We need the beam that carries one ball screw axis of a bench-top gantry, 600 a year. Measure x from the motor end, y from the centre line, z up from the underside.

- Plates close both ends, 474 mm apart. Each has M5 screws at y ±10, z 9, and 2.5 mm pins, 5 mm long, at y ±13.2, z 12.6.
- A guide rail 24 mm wide lies at z 14.5 from x 54.5 on, with M4 screws along its middle. It must be located sideways.
- A bearing block stands at the same height: M4 at x 29 and 38.5; 3 mm pins, 4 mm long, at x 33.75, y ±8.5.
- Underneath, M4 screws come at y ±13.5, at places that vary; 3 mm pins at x 97, 237 and 377, y 0.
- Buyers fix M3 switches along the sides.
- The guide block sweeps above z 17.9.

Load: 100 N across 307 mm, 9 N·m of twist across 414 mm, 680 N of thrust. Dry, indoors.

Most of what this beam must offer runs along its whole length, so I extrude it in 6063-T6, 40 x 16 mm, and machine only the seat and the holes.

The rail seat is 1.5 mm deep. One flank is the reference for the rail; the other is relieved by 0.2 mm, so the rail touches only one. Below it, a slot of 8.4 x 4.4 mm behind 1.5 mm lips takes steel threads for the rail and the bearing block. Two slots underneath do the same at y ±13.5, wherever the M4 screws fall. A slot in each side takes M3 square nuts for the switches.

Two 4.2 mm ports come out of the die at tapping size and get M5 threads 14 mm deep at both ends. A closed hollow, 11 x 3.6 mm, saves metal in the middle.

Pin holes are reamed 0.015 mm over size, since the pins are pressed into the neighbours and must slip in here. The top ends at z 16, 1.9 mm under the guide block.

The model, in FreeCAD:

```python
"""Long extrusion."""

import math

import FreeCAD as App
import Part
from FreeCAD import Vector

TAP_DRILL = {3: 2.5, 4: 3.3, 5: 4.2}
DOWEL_PLAY = 0.015
LONG_L = 474
EXT_W, EXT_H, EXT_R = 40, 16, 0.5
SEAT_H, SEAT_RELIEF = 14.5, 0.2  # an MGW12 rail is pushed against the milled +y flank, from which all dowel holes are placed; the other flank is relieved
SLOT_MOUTH, SLOT_LIP = 4.5, 1.5
STRIP_SLOT_W, STRIP_SLOT_H, TIP_ROOM_W, TIP_ROOM_H = 8.4, 4.4, 5, 1
BACK_SLOT_Y, BACK_SLOT_W, BACK_SLOT_H = 13.5, 8.4, 3.7  # for tapped strips or M4 square nuts
SIDE_SLOT_Z, SIDE_MOUTH, SIDE_LIP, SIDE_SLOT_W, SIDE_SLOT_H = 11.3, 3.4, 1.2, 5.8, 3.4  # for M3 square nuts
VOID_W, VOID_H, VOID_Z = 11, 3.6, 3.8
PORT_Y, PORT_Z, PORT_TAP = 10, 9, 14
END_PIN_D, END_PIN_Y, END_PIN_Z, END_PIN_DEPTH = 2.5, 13.2, 12.6, 7  # dowels for motor plate and end plate
RAIL_W = 24
SUPPORT_X = 54.5
SUPPORT_SCREWS = (-25.5, -16)
SUPPORT_PIN_Y = 8.5
TIE_STEP = 140
SPAN = 414
CROSS_Y = (SPAN - LONG_L) / 2
X_AXIS = Vector(1, 0, 0)


def rectangle(y, z, w, h, r=0):
    """Face in the YZ plane, centred on y and standing on z, with corner radius r."""
    y0, y1, z0, z1 = y - w / 2, y + w / 2, z, z + h
    if r == 0:
        corners = [(y0, z0), (y1, z0), (y1, z1), (y0, z1), (y0, z0)]
        return Part.Face(Part.makePolygon([Vector(0, a, b) for a, b in corners]))
    d = r * (1 - math.sqrt(0.5))

    def line(a, b):
        return Part.LineSegment(Vector(0, *a), Vector(0, *b)).toShape()

    def arc(a, b, c):
        return Part.Arc(Vector(0, *a), Vector(0, *b), Vector(0, *c)).toShape()

    return Part.Face(Part.Wire([
        line((y0 + r, z0), (y1 - r, z0)),
        arc((y1 - r, z0), (y1 - d, z0 + d), (y1, z0 + r)),
        line((y1, z0 + r), (y1, z1 - r)),
        arc((y1, z1 - r), (y1 - d, z1 - d), (y1 - r, z1)),
        line((y1 - r, z1), (y0 + r, z1)),
        arc((y0 + r, z1), (y0 + d, z1 - d), (y0, z1 - r)),
        line((y0, z1 - r), (y0, z0 + r)),
        arc((y0, z0 + r), (y0 + d, z0 + d), (y0 + r, z0)),
    ]))


def profile():
    floor = SEAT_H - SLOT_LIP - STRIP_SLOT_H
    cuts = [
        rectangle(0, SEAT_H, RAIL_W, EXT_H),
        rectangle(0, floor, SLOT_MOUTH, EXT_H),
        rectangle(0, floor, STRIP_SLOT_W, STRIP_SLOT_H),
        rectangle(0, floor - TIP_ROOM_H, TIP_ROOM_W, TIP_ROOM_H),
    ]
    for side in (-1, 1):
        cuts.append(rectangle(side * BACK_SLOT_Y, -1, SLOT_MOUTH, SLOT_LIP + 2))
        cuts.append(rectangle(side * BACK_SLOT_Y, SLOT_LIP, BACK_SLOT_W, BACK_SLOT_H, 0.4))
        cuts.append(rectangle(side * EXT_W / 2, SIDE_SLOT_Z - SIDE_MOUTH / 2, 2 * SIDE_LIP + 1, SIDE_MOUTH))
        cuts.append(rectangle(side * (EXT_W / 2 - SIDE_LIP - SIDE_SLOT_H / 2), SIDE_SLOT_Z - SIDE_SLOT_W / 2, SIDE_SLOT_H, SIDE_SLOT_W, 0.4))
        port = Part.Circle(Vector(0, side * PORT_Y, PORT_Z), X_AXIS, TAP_DRILL[5] / 2)
        cuts.append(Part.Face(Part.Wire(port.toShape())))
    cuts.append(rectangle(0, VOID_Z - VOID_H / 2, VOID_W, VOID_H, 1))
    face = rectangle(0, 0, EXT_W, EXT_H, EXT_R)
    for c in cuts:
        face = face.cut(c)
    return face.Faces[0]


TIE_YS = [SPAN / 2 + k * TIE_STEP for k in (-1, 0, 1)]
SUPPORT_PINS = [(sum(SUPPORT_SCREWS) / 2, side * SUPPORT_PIN_Y) for side in (-1, 1)]
FOOT_PINS = [(SUPPORT_X + x, y) for x, y in SUPPORT_PINS]
END_PINS = [(-END_PIN_Y, END_PIN_Z), (END_PIN_Y, END_PIN_Z)]
CROSS_PINS = [CROSS_Y + LONG_L - y for y in TIE_YS]
length = LONG_L

section = profile()
p = section.extrude(Vector(length, 0, 0))

cuts = [Part.makeBox(length, 2 * SEAT_RELIEF, EXT_H, Vector(0, -RAIL_W / 2 - SEAT_RELIEF, SEAT_H))]
for x in (0, length):
    for side in (-1, 1):
        cuts.append(Part.makeCylinder(5 / 2, 2 * PORT_TAP, Vector(x - PORT_TAP, side * PORT_Y, PORT_Z), X_AXIS))
for x in CROSS_PINS:
    cuts.append(Part.makeCylinder((3 + DOWEL_PLAY) / 2, EXT_H + 2, Vector(x, 0, -1)))
for x, y in FOOT_PINS:
    cuts.append(Part.makeCylinder((3 + DOWEL_PLAY) / 2, EXT_H, Vector(x, y, PORT_Z)))
for x in (0, length):
    for y, z in END_PINS:
        cuts.append(Part.makeCylinder((END_PIN_D + DOWEL_PLAY) / 2, 2 * END_PIN_DEPTH, Vector(x - END_PIN_DEPTH, y, z), X_AXIS))

result = p.cut(cuts).removeSplitter()
Part.show(result)
```
